Upper half of a toy robot's left forearm, with armour that covers the elbow's outer side. 100,000 a year.

Datum: elbow axis in the joint plane; x outward, y toward the shoulder, z to this half's outside, in mm.

- Lower half: Ø4.36 sockets, 1.2 deep, with screw holes at (−6.8, −19) and (0, −36.5) for 2.3 × 8 self-tapping screws, whose tips reach z 5.3; Ø1.85 hole, 2.5 deep, at (18.6, −4).
- Elbow tongue, 6 thick in x: its tail reaches z 4.7 as far as y −13, and z 3 from y −18.2 to −20.2. Hold it so that it can't rock.
- Upper arm: cheeks to x ±7.8, Ø17 above. The elbow bends to 93°, where this half stops it.
- Fist: Ø8.9 journal through the end at y −46. Its Ø12 flange starts 2.5 inside and is 2.6 thick; squeeze a 1.5 ring by a fifth. A 100° lug of radius 8.4 points outward: stop it after 40° toward +z. The lower half stops it after 40° the other way.

The tongue's tail and the fist's journal both lie in the joint plane, so the two halves simply close on them. This half is moulded in ABS with 1.3 mm walls.

At the wrist that wall leaves 1.2 mm for the 1.5 mm ring. A rib whose face lies on the plane x 0 meets the 100° lug after 40°. At the elbow the tail sits in a slot in the end wall and in a second one in a cross rib near y −19. Two places that far apart keep it from rocking.

Two bosses with Ø4.2 spigots take the screws. The armour has no screw near the elbow, so a Ø1.6 pin keeps its rim in line there. The armour passes the upper arm's cheek at about x 9.3, 1.5 mm clear. The wall between armour and forearm is cored away to avoid a thick lump. A raised ring of Ø13.5 decorates the top.

The model, in CadQuery:

```python
"""Left forearm top."""

import math
import cadquery as cq

WALL = 1.3
DRAFT = 1.5
LINE = 0.7
LINE_DEEP = 0.3
CORE = 0.6
ROUND = WALL / 2  # the radius in the corners between walls
PILOT = 1.85
BOSS, SPIGOT, SPIGOT_LONG = 4.8, 4.2, 1.2  # a boss's spigot enters the end of the screw well's tube
RIM_PIN, RIM_PIN_LONG, RIM_BOSS = 1.6, 2.2, 3.7  # pins along the seams keep the rims of two halves in line
SLIP = 0.1
STUB_THICK = 2.6
RING_GAP = 1.14
FLANGE_AT = WALL + RING_GAP
STUB_R = 4.5
STUB_FLANGE = 6


def slope(degrees):
    return math.tan(math.radians(degrees))


def running(steps):
    """The distance run at the start and after each step."""
    run = [0]
    for step in steps:
        run.append(run[-1] + step)
    return run


def step_at(run, s):
    """The number of the step in which the distance s is reached."""
    return min(sum(r <= s for r in run), len(run) - 1) - 1


def arch(left, right, high, n_left, n_right, top, lean, sunk):
    """Points across a half shell, from rim to rim over the crown. n: 2 is an ellipse, 5 nearly square."""
    fine = []
    for k in range(401):
        turn, way = k * math.pi / 400, 1 if k < 200 else -1
        half, power = (right - top, n_right) if way > 0 else (top - left, n_left)
        rise = math.sin(turn) ** (2 / power) if 0 < k < 400 else 0
        out = (half - min(slope(lean) * high, 0.6 * half) * rise) * abs(math.cos(turn)) ** (2 / power)
        fine.append(complex(top + way * out, (high + sunk) * rise - sunk))
    run = running(abs(b - a) for a, b in zip(fine, fine[1:]))
    points = [fine[0]]
    for k in range(1, 14):
        s = run[-1] * k / 14
        i = step_at(run, s)
        points.append(fine[i] + (fine[i + 1] - fine[i]) * ((s - run[i]) / (run[i + 1] - run[i])))
    return [*points, fine[-1]], run[-1] / 14


def stride(a, b):
    """How far it is from one row to another."""
    return math.hypot(b[0] - a[0], max(abs(v - u) for u, v in zip(a[1:4], b[1:4])))


def eased(rows):
    """The rows filled in, on curves that pass through them and never overshoot."""
    rows = [(*r[:4], *(r[4] if isinstance(r[4], tuple) else (r[4], r[4])), r[5]) for r in rows]
    steps = [stride(a, b) for a, b in zip(rows, rows[1:])]
    rates = [[(v - u) / h for u, v in zip(a, b)] for a, b, h in zip(rows, rows[1:], steps)]
    pace = [rates[0], *([2 * p * q / (p + q) if p * q > 0 else 0 for p, q in zip(a, b)] for a, b in zip(rates, rates[1:])), rates[-1]]
    fine = []
    for k, h in enumerate(steps):
        count = math.ceil(h * 5)
        for t in (i / count for i in range(count)):
            fine.append([(1 + 2 * t) * (1 - t) ** 2 * a + t * (1 - t) ** 2 * h * p + t * t * (3 - 2 * t) * b + t * t * (t - 1) * h * q
                         for a, b, p, q in zip(rows[k], rows[k + 1], pace[k], pace[k + 1])])
    return fine + [list(rows[-1])]


def body(rows, inset=0.0, lean=3, count=14):
    """A smooth half body, lofted along y through rows (y, left, right, height, n, x of the crown).
    inset: how far its faces lie inside the skin. It reaches a little below z = 0."""
    fine = eased(rows)
    if inset:
        skin = fine

        def moved(r, i, out):
            near = [q for q in skin if abs(q[0] - r[0]) < inset * 0.999]
            return out * min(out * q[i] - math.sqrt(inset ** 2 - (q[0] - r[0]) ** 2) for q in near)

        ends = skin[0][0] + inset, skin[-1][0] - inset
        fine = [[r[0], moved(r, 1, -1), moved(r, 2, 1), moved(r, 3, 1), *r[4:]] for r in skin if ends[0] <= r[0] <= ends[1]]
        fine = [r for r in fine if r[3] > 0.8 and r[2] - r[1] > 2]
    run = running(stride(a, b) for a, b in zip(fine, fine[1:]))
    wires, sunk = [], 0.4 + inset / 8 + (inset > 0) / 20
    for k in range(count):
        s = run[-1] * k / (count - 1)
        i = step_at(run, s)
        y, *row = (a + (b - a) * (s - run[i]) / (run[i + 1] - run[i]) for a, b in zip(fine[i], fine[i + 1]))
        tip = slope(DRAFT) * (1 - 2 * k / (count - 1))
        points, step = arch(*row, lean, sunk)
        ways = [cq.Vector(-slope(lean), tip, 1).normalized() * step, cq.Vector(-slope(lean), -tip, -1).normalized() * step]
        curve = cq.Edge.makeSpline([cq.Vector(p.real, y + tip * p.imag, p.imag) for p in points], tangents=ways,
                                   parameters=[float(n) for n in range(15)], scale=False)
        wires.append(cq.Wire.assembleEdges([curve, cq.Edge.makeLine(curve.endPoint(), curve.startPoint())]))
    return cq.Workplane(obj=cq.Solid.makeLoft(wires))


def hull(points):
    """The planes (normal, distance) round points."""
    points, planes = [cq.Vector(*p) for p in points], []
    for i, a in enumerate(points):
        for j, b in enumerate(points[:i]):
            for c in points[:j]:
                normal = (b - a).cross(c - a)
                if normal.Length < 1e-9:
                    continue
                normal = normal.normalized()
                if max(normal.dot(p - a) for p in points) > 1e-6:
                    normal = normal * -1
                if max(normal.dot(p - a) for p in points) < 1e-6 and all(normal.dot(n) < 1 - 1e-9 for n, _ in planes):
                    planes.append((normal, normal.dot(a)))
    return planes


def bounded(planes):
    """The convex solid behind planes (normal, distance)."""
    faces = []
    for normal, far in planes:
        plane = cq.Plane(normal * far, normal=normal)
        corners = [plane.origin + plane.xDir * u + plane.yDir * v for u, v in ((-900, -900), (900, -900), (900, 900), (-900, 900))]
        for other, limit in planes:
            gaps = [other.dot(p) - limit for p in corners]
            if corners and max(gaps) > 1e-6:
                kept = []
                for p, q, a, b in zip(corners, corners[1:] + corners[:1], gaps, gaps[1:] + gaps[:1]):
                    if a <= 1e-6:
                        kept.append(p)
                    if min(a, b) < -1e-6 and max(a, b) > 1e-6:
                        kept.append(p + (q - p) * (a / (a - b)))
                corners = kept
        if len(corners) > 2:
            faces.append(cq.Face.makeFromWires(cq.Wire.makePolygon(corners, close=True)))
    return cq.Solid.makeSolid(cq.Shell.makeShell(faces))


def facets(corners, inset=0.0, edge=0.8, cove=0.0):
    """A faceted half body over its corners, with edges rounded to the radius edge or, if it is inset, to cove. Corners at z = 0 are its rim."""
    low, high = ([pick(p[i] for p in corners) for i in range(3)] for pick in (min, max))
    span = [(low[0] + edge, high[0] - edge), (low[1] + edge, high[1] - edge), (-0.3, high[2] - edge)]
    core = [[a + (b - a) * (p[i] - low[i]) / (high[i] - low[i]) for i, (a, b) in enumerate(span)] for p in corners]
    planes, radius = hull(core), edge
    if inset:
        planes = [(n, far - cove + (0.6 + inset / 3 if n.z < -0.999 else edge - inset)) for n, far in planes]
        radius = cove
    solid = bounded(planes)
    if radius:
        shells = solid.shell(None, radius, 1e-6).Shells()
        solid = cq.Solid.makeSolid(max(shells, key=lambda s: s.BoundingBox().DiagonalLength))
    return cq.Workplane(obj=solid)


def block(corners, inset=0.0, edge=0.8):
    """A faceted part of a shell that takes knocks: its hollow has round corners."""
    return facets(corners, inset, edge, ROUND * (inset >= WALL))


def shifted(points, by):
    """The path moved to its left by that much."""
    points = [cq.Vector(*p) for p in points]
    ways = [(b - a).normalized() for a, b in zip(points, points[1:])]
    sides = [cq.Vector(-w.y, w.x) for w in ways]
    moved = [p + (a + b) * (by / (1 + a.dot(b))) for p, a, b in zip(points, sides[:1] + sides, sides + sides[-1:])]
    return [(p.x, p.y) for p in moved]


def pad(x0, x1, y0, y1, z0, z1, draft):
    """A rectangular rib, pad or pocket. It narrows on its way by the draft."""
    wide, long, less = x1 - x0, y1 - y0, 2 * (z1 - z0) * slope(draft)
    return (
        cq.Workplane("XY", origin=((x0 + x1) / 2, (y0 + y1) / 2, z0))
        .rect(wide, long)
        .workplane(offset=z1 - z0)
        .rect(wide - less, long - less)
        .loft(ruled=True)
    )


def barrel(profile, origin, way):
    """A turned shape from (distance along its axis, radius) points."""
    way = cq.Vector(*way)
    out = cq.Vector(0.6, 0.8, 0) if way.z else cq.Vector(0, 0, -1)
    return (
        cq.Workplane(cq.Plane(cq.Vector(*origin), xDir=way, normal=way.cross(out)))
        .polyline([(profile[0][0], 0), *profile, (profile[-1][0], 0)])
        .close()
        .revolve(360, (0, 0, 0), (1, 0, 0))
    )


def post(at, d, z0, z1, draft=0.0):
    """A boss, pin or hole that is d across at z0, and narrows toward z1 by the draft."""
    long = abs(z1 - z0)
    return barrel([(0, d / 2), (long, d / 2 - long * slope(draft))], (*at, z0), (0, 0, z1 - z0))


def band(path, wide, z0, z1):
    """A strip along a path, extruded: what cuts a panel line."""
    left, right = shifted(path, wide / 2), shifted(path, -wide / 2)
    return cq.Workplane("XY", origin=(0, 0, z0)).polyline(left + right[::-1]).close().extrude(z1 - z0)


def height(shape, at):
    """How high the shape stands at that place."""
    line = cq.Edge.makeLine(cq.Vector(*at, -50), cq.Vector(*at, 50))
    return max(v.Z for v in line.intersect(shape.val()).Vertices())


TONGUE_HALF = 3
TONGUE_NECK, TONGUE_TIP, TONGUE_RIB = 4.7, 3, (-19.7, -18.4)  # half its height in the forearm's end wall and in the cross rib, and where that rib lies
FORE_RIM = ((-12, -8.5, 0), (12, -8.5, 0), (-13.5, -30, 0), (13, -30, 0), (-10, -46, 0), (10, -46, 0))
FORE_TOP = (*FORE_RIM, (-11.5, -9, 11), (-9.5, -10, 17.5), (9.5, -10, 17.5), (11.5, -9, 11), (-12.7, -30, 8), (-10, -31, 17), (10, -31, 17), (-6.5, -45.6, 12), (7.5, -45.6, 12), (-9.4, -45.8, 6))
GUARD = ((-45.3, 1, 11.6, 8.6, (4, 2.6), 6.5), (-36, 1, 14.6, 12.6, (4, 2.4), 7.5), (-24, 3, 18.8, 15.4, (4, 2.3), 9.5), (-13, 8.6, 21.3, 16, (5, 2.3), 12), (-6, 9.3, 21.2, 15.2, (5, 2.3), 12.4),
         (2, 9.3, 19.6, 12.3, (4, 2.3), 12.6), (7, 9.6, 17, 8, (3, 2.3), 12.8), (9, 10.6, 15.2, 4, 2.3, 12.8))  # the armour on the outside, which runs on past the elbow
RING, RING_D, RING_HIGH, WRIST_END = (0, -28), 13.5, 19.3, -46
FORE_SCREWS, FORE_PINS = [(-6.8, -19), (0, -36.5)], [(18.6, -4)]
FORE_LINES = [[(-15, -20), (-11.8, -20.6), (-9.6, -25.8), (-5.6, -26.6)], [(4, -33.5), (9, -37.2)]]


def forearm_form(corners, inset=0.0):
    return block(corners, inset).union(body(GUARD, inset, count=16))


def forearm_room(corners, inset):
    """One hollow for forearm and guard: the wall between them is cored away."""
    high = max(p[2] for p in corners) * 0.55 + 5.3 - inset
    passage = pad(5, 12.4, -24, -8, -0.8, high, 1).intersect(facets(corners, inset + 0.05).translate((6, 0, 0)))
    return forearm_form(corners, inset).union(passage)


def tongue_seat(high, y0, y1):
    half = TONGUE_HALF + SLIP / 2
    return pad(-half - 0.06, half + 0.06, y0, y1, -1, high + SLIP / 4, CORE)


def make_left_forearm_top():
    room = forearm_room(FORE_TOP, WALL)
    half = forearm_form(FORE_TOP)

    # panel lines
    skin = facets(FORE_TOP, LINE_DEEP)
    for line in FORE_LINES:
        half = half.cut(band(line, LINE, -3 if line[0][0] < 0 else 9, 30).cut(skin))

    # the ring on the top
    half = half.union(barrel([(15, RING_D / 2 + 0.1), (RING_HIGH - 0.6, RING_D / 2), (RING_HIGH, RING_D / 2 - 0.6)], RING, (0, 0, 1)))
    half = half.cut(post(RING, RING_D - 4.6, RING_HIGH - 1.4, 24, -10))

    # the hollow, with screw bosses, rim bosses and ribs left standing in it
    ribs = [
        *(post(at, BOSS, -2, 40, -CORE) for at in FORE_SCREWS),
        *(post(at, RIM_BOSS, -2, 40, -CORE) for at in FORE_PINS),
        pad(FORE_SCREWS[0][0], TONGUE_HALF + 2.2, *TONGUE_RIB, -2, 30, -CORE),
        pad(-2.4, -0.02, WRIST_END, WRIST_END + FLANGE_AT + STUB_THICK - 0.2, STUB_FLANGE + 0.35, 30, -CORE),  # stops the wrist
    ]
    hollow = room
    for rib in ribs:
        hollow = hollow.cut(rib)
    below = cq.Workplane("XY", origin=(0, 0, -50)).box(900, 900, 100)
    half = half.cut(below).cut(hollow)

    # spigots and rim pins
    for at in FORE_SCREWS:
        half = half.union(post(at, SPIGOT, -SPIGOT_LONG, 0.6))
    r = RIM_PIN / 2
    for at in FORE_PINS:
        half = half.union(barrel([(-RIM_PIN_LONG, r - 0.3), (0.4 - RIM_PIN_LONG, r), (0.6, r)], at, (0, 0, 1)))

    # the seats for the elbow's tongue and the fist's journal
    half = half.cut(tongue_seat(TONGUE_NECK, -11, -7.5))
    half = half.cut(barrel([(WRIST_END - 2, STUB_R), (WRIST_END + 2.6, STUB_R)], (0, 0), (0, 1)))
    half = half.cut(tongue_seat(TONGUE_TIP, TONGUE_RIB[0] - 1, TONGUE_RIB[1] + 1))

    # pilot holes, cored to the level of the wall
    for at in FORE_SCREWS:
        half = half.cut(post(at, PILOT, -SPIGOT_LONG - 0.2, min(height(room, at) - 0.4, 14), CORE))
    return half


result = make_left_forearm_top()
```
